This body of a pneumatic gripper guides two jaws above a 16 mm piston and holds 8 bar, indoors among lint; 1,500 are needed a year. From its base centre, each jaw's 10.4 by 4.755 mm foot slides on z 28.5, under a 5.955 mm neck, 3.15 mm outward from x 22, with 200 N and up to 12 N m on it; a 17 by 5.6 mm wedge on a 5.95 mm rod rises 5.25 mm from z 27, the piston's seal sweeps z 8.4 to 15.6 and its skirt stops at z 22.45. It also takes a rod bush with an 11.54 mm collar, a base cover 22 mm wide with a 16.3 mm spigot, a thin top cover, two M5 fittings, round sensors of 4 mm, and M3 screws with 5 mm sleeves, on 29 by 17 mm below and 29 mm apart at z 25.5 behind.

Slot, cylinder and mountings must stay in line, so one block of 6061-T6 holds them all. It is milled from base, top, front and rear, then hard anodised for the sliding jaws, honed and lapped.

The slot is cut 6 mm wide at the neck and 4.8 mm high at the foot. The coat closes both by 0.03 mm, which leaves the jaws 0.015 mm of play. The foot's space is 10.6 mm wide, so its flanks run clear. A pocket in the slot's floor stops the wedge at z 27.

The air ports lie at z 12, within the seal's sweep. Each therefore reaches the bore through a vertical riser and a shallow window, at z 5.8 or z 20.2. The bore's mouth is 16.4 mm wide, to let the seal pass the lower window. The sensors' 4.1 mm channels leave 0.7 mm of wall to the bore and 0.5 mm to its mouth, which keeps the body 24 mm thick.

CAD program (build123d, mm):

```python
"""Housing."""

from math import hypot, radians, tan
from build123d import *

TAP_DRILL = {2: 1.6, 2.5: 2.05, 3: 2.5, 5: 4.2}
DRILL_ANGLE = 140
LEAD_ANGLE = 30  # lead-ins that a seal passes
THREAD_MOUTH = 0.1  # a thread's countersink, over its diameter
BODY_L, BODY_W, BODY_H = 36, 24, 36
HEAD_L, HEAD_R, HEAD_Z = 44, 60, 23
CORNER_R, EDGE_R, ROOT_R = 0.4, 0.3, 0.4
RECESS_L, RECESS_H = 22.2, 3
SLOT_Z, SLOT_NECK, SLOT_W, SLOT_H = 28.5, 6, 10.6, 4.8
LIP_CHAMFER = 0.45  # clears the root of the jaw's neck, where its grinding runs out
SLOT_LEAD = 0.2  # turns the wedge's head into line with the jaws
POCKET_Z, POCKET_L, POCKET_R = 27, 20.4, 1.6  # the wedge's pocket
ROD_WAY_D = 6.6  # frees the rod from the slot's lips and the pocket's walls
MOUNT_X, MOUNT_Y, CROSS_Z = 14.5, 8.5, 25.5
MOUNT_CBORE, CROSS_CBORE, CBORE_BREAK = 4.7, 4.8, 0.1  # for ISO 4762 M2.5 heads
MOUNT_M, MOUNT_D, MOUNT_THREAD = 3, 2.6, 6
MOUNT_CBORE_Z, CROSS_DEPTH, CROSS_CLEAR = 18, 6.3, 3.4
SLEEVE_D, SLEEVE_DEPTH, SLEEVE_LEAD = 5, 1.3, 0.1  # 5 H8 seat of a ZBH-5 centring sleeve
GROOVE_X, GROOVE_W, GROOVE_TOP = 3, 3.2, 28
GROOVE_D, GROOVE_IN = 4.1, 1.65
ENTRY_Z, ENTRY_D = 27, 4.3
PORT_X, PORT_Z, PORT_M = 10, 12, 5
PORT_THREAD, PORT_DRILL = 5, 6.5
PURGE_XS, PURGE_Z, PURGE_M = (-1, 4.5), 31.5, 3
PURGE_THREAD = 4
BORE_D, ROOF_Z = 16, 22.45
MOUTH_D, MOUTH_Z, BORE_LEAD = 16.4, 7.5, 0.2  # wider, so that the piston's seal passes the air window
ROD_RELIEF_D = 6.3
ROD_GROOVE_D, ROD_GROOVE_Z, GROOVE_H, ROD_GROOVE_LEAD = 8.6, 24.3, 1.9, 0.3  # open to the bore until the bush closes it
SEAT_D = 11.5
SEAT_LEAD = 0.2
RISER_X, RISER_Y, RISER_D = 9.7, -5.2, 2.3
WINDOW_D, WINDOW_H, WINDOW_OUT = 10, 1.5, 5.8
OPEN_WINDOW_Z, CLOSE_WINDOW_Z = 5.8, 20.2
BALL_SEAT_D = 2.47
BALL_SEAT_DEPTH = 2
BASE_SCREW_X = 8.1
BASE_SCREW_Y = 9
BASE_M = 2
BASE_THREAD = 4.8
BASE_DRILL = 5.5
COVER_SCREWS = [(4.5, 8), (-4.5, -8)]
COVER_M = 2.5
HEAD_ROOM = 4.3
COVER_THREAD = 5.1
COVER_DRILL = 5.8
FRONT, REAR = -BODY_W / 2, BODY_W / 2
UP, DOWN = (Align.CENTER, Align.CENTER, Align.MIN), (Align.CENTER, Align.CENTER, Align.MAX)


def corners(x, y):
    return [(-x, -y), (x, -y), (x, y), (-x, y)]


def lead(radial):
    """Length of a seal's lead-in."""
    return radial / tan(radians(LEAD_ANGLE))


def point(d):
    """Length of a drill's point."""
    return d / 2 / tan(radians(DRILL_ANGLE / 2))


def window_centre(side):
    share = WINDOW_OUT / hypot(RISER_X, RISER_Y)
    return side * RISER_X * share, RISER_Y * share


def on_front(x, z):
    return Location((x, FRONT, z), (90, 0, 0))


def on_rear(x, z):
    return Location((x, REAR, z), (-90, 0, 0))


def from_below(x, y, z):
    return Location((x, y, z), (180, 0, 0))


def flat_hole(d, depth):
    Cylinder(d / 2, depth, align=DOWN, mode=Mode.SUBTRACT)


def drilled_hole(d, depth):
    flat_hole(d, depth)
    with Locations((0, 0, -depth)):
        Cone(0, d / 2, point(d), align=DOWN, mode=Mode.SUBTRACT)


def countersink(d):
    Cone(0, d / 2, d / 2, align=DOWN, mode=Mode.SUBTRACT)


def tapped_hole(m, thread, drill):
    flat_hole(m, thread)
    drilled_hole(TAP_DRILL[m], drill)


def sleeve_seat():
    flat_hole(SLEEVE_D, SLEEVE_DEPTH)
    countersink(SLEEVE_D + 2 * SLEEVE_LEAD)


def half_section(*points):
    """The section of a turned shape, from (diameter, z) points."""
    with BuildSketch(Plane.XZ) as section:
        with BuildLine():
            Polyline([(d / 2, z) for d, z in points], close=True)
        make_face()
    return section.sketch


with BuildPart() as housing:
    # Head with convex ends
    with BuildSketch() as head:
        Rectangle(HEAD_L + 2, BODY_W)
        for side in (-1, 1):
            with Locations((side * (HEAD_L / 2 - HEAD_R), 0)):
                Circle(HEAD_R, mode=Mode.INTERSECT)
        fillet(head.vertices().filter_by(lambda v: abs(v.Y) > 1), CORNER_R)
    extrude(amount=BODY_H)
    fillet(housing.edges().group_by(Axis.Z)[-1], EDGE_R)

    # The narrower body under it, and the base cover's recess
    with BuildPart(mode=Mode.SUBTRACT) as waist:
        with BuildSketch():
            Rectangle(2 * HEAD_L, 2 * BODY_W)
            RectangleRounded(BODY_L, BODY_W, EDGE_R, mode=Mode.SUBTRACT)
        extrude(amount=HEAD_Z)
        fillet(waist.faces().sort_by(Axis.Z)[-1].inner_wires()[0].edges(), ROOT_R)
    with BuildSketch(Plane.XZ):
        RectangleRounded(RECESS_L, 2 * RECESS_H, ROOT_R)
    extrude(amount=BODY_W, both=True, mode=Mode.SUBTRACT)

    # T-slot, and the wedge's pocket in its floor
    with BuildSketch(Plane.YZ) as slot:
        with Locations((0, SLOT_Z)):
            Rectangle(SLOT_W, SLOT_H, align=(Align.CENTER, Align.MIN))
            Rectangle(SLOT_NECK, BODY_H, align=(Align.CENTER, Align.MIN))
        chamfer(slot.vertices().group_by(Axis.Y)[1].sort_by(Axis.X)[1:3], LIP_CHAMFER)
        with Locations((0, BODY_H)):
            RegularPolygon(SLOT_NECK / 2 + SLOT_LEAD, 4)
    extrude(amount=HEAD_L, both=True, mode=Mode.SUBTRACT)
    with BuildSketch(Plane.XY.offset(POCKET_Z)):
        RectangleRounded(POCKET_L, SLOT_NECK, POCKET_R)
    extrude(amount=SLOT_Z - POCKET_Z, mode=Mode.SUBTRACT)
    with Locations((0, 0, BODY_H)):
        drilled_hole(ROD_WAY_D, BODY_H - POCKET_Z)

    # Cylinder bore, the guide bush's seat and the rod seal's recess
    bore = half_section(
        (0, RECESS_H), (MOUTH_D + 2 * BORE_LEAD, RECESS_H), (MOUTH_D, RECESS_H + lead(BORE_LEAD)),
        (MOUTH_D, MOUTH_Z), (BORE_D, MOUTH_Z + lead((MOUTH_D - BORE_D) / 2)), (BORE_D, ROOF_Z),
        (SEAT_D + 2 * SEAT_LEAD, ROOF_Z), (SEAT_D, ROOF_Z + SEAT_LEAD), (SEAT_D, ROD_GROOVE_Z),
        (ROD_GROOVE_D + 2 * ROD_GROOVE_LEAD, ROD_GROOVE_Z), (ROD_GROOVE_D, ROD_GROOVE_Z + ROD_GROOVE_LEAD),
        (ROD_GROOVE_D, ROD_GROOVE_Z + GROOVE_H), (ROD_RELIEF_D, ROD_GROOVE_Z + GROOVE_H), (ROD_RELIEF_D, POCKET_Z), (0, POCKET_Z))
    revolve(bore, Axis.Z, mode=Mode.SUBTRACT)

    # Air: the left port opens the jaws, the right one closes them
    with Locations(on_front(-PORT_X, PORT_Z), on_front(PORT_X, PORT_Z)):
        tapped_hole(PORT_M, PORT_THREAD, PORT_DRILL)
        countersink(PORT_M + THREAD_MOUTH)
    for side, window_z, top in ((-1, OPEN_WINDOW_Z, PORT_Z), (1, CLOSE_WINDOW_Z, CLOSE_WINDOW_Z + WINDOW_H)):
        with Locations(from_below(side * RISER_X, RISER_Y, RECESS_H)):
            drilled_hole(RISER_D, top - RECESS_H)
            flat_hole(BALL_SEAT_D, BALL_SEAT_DEPTH)
        with Locations((*window_centre(side), window_z)):
            Cylinder(WINDOW_D / 2, WINDOW_H, align=UP, mode=Mode.SUBTRACT)
    with Locations([on_front(x, PURGE_Z) for x in PURGE_XS]):
        tapped_hole(PURGE_M, PURGE_THREAD, BODY_W / 2)
        countersink(PURGE_M + THREAD_MOUTH)

    # Sensor grooves
    with Locations([from_below(x, y, 0) for x, y in corners(GROOVE_X, REAR - GROOVE_IN)]):
        drilled_hole(GROOVE_D, GROOVE_TOP)
    with BuildSketch(Plane.XY.offset(RECESS_H)):
        with Locations(corners(GROOVE_X, REAR)):
            Rectangle(GROOVE_W, 2 * GROOVE_IN)
    extrude(amount=ENTRY_Z - RECESS_H, mode=Mode.SUBTRACT)
    with Locations([face(x, ENTRY_Z) for face in (on_front, on_rear) for x in (-GROOVE_X, GROOVE_X)]):
        flat_hole(ENTRY_D, GROOVE_IN)

    # Mounting on the base
    with Locations([(x, y, BODY_H) for x, y in corners(MOUNT_X, MOUNT_Y)]):
        flat_hole(MOUNT_CBORE, BODY_H - MOUNT_CBORE_Z)
        flat_hole(MOUNT_D, BODY_H)
        countersink(MOUNT_CBORE + 2 * CBORE_BREAK)
    with Locations([from_below(x, y, 0) for x, y in corners(MOUNT_X, MOUNT_Y)]):
        sleeve_seat()
        flat_hole(MOUNT_M, SLEEVE_DEPTH + MOUNT_THREAD)

    # Mounting on the rear
    with Locations(on_front(-MOUNT_X, CROSS_Z), on_front(MOUNT_X, CROSS_Z)):
        flat_hole(CROSS_CBORE, CROSS_DEPTH)
        flat_hole(MOUNT_D, BODY_W)
        countersink(CROSS_CBORE + 2 * CBORE_BREAK)
    with Locations(on_rear(-MOUNT_X, CROSS_Z), on_rear(MOUNT_X, CROSS_Z)):
        sleeve_seat()
        flat_hole(CROSS_CLEAR, CROSS_DEPTH)
        flat_hole(MOUNT_M, CROSS_DEPTH + MOUNT_THREAD)

    # Threads for both covers
    with Locations([(x, y, BODY_H) for x, y in COVER_SCREWS]):
        tapped_hole(COVER_M, COVER_THREAD, COVER_DRILL)
        countersink(HEAD_ROOM)
    with Locations([from_below(x, y, RECESS_H) for x, y in corners(BASE_SCREW_X, BASE_SCREW_Y)]):
        tapped_hole(BASE_M, BASE_THREAD, BASE_DRILL)

result = housing.part
```
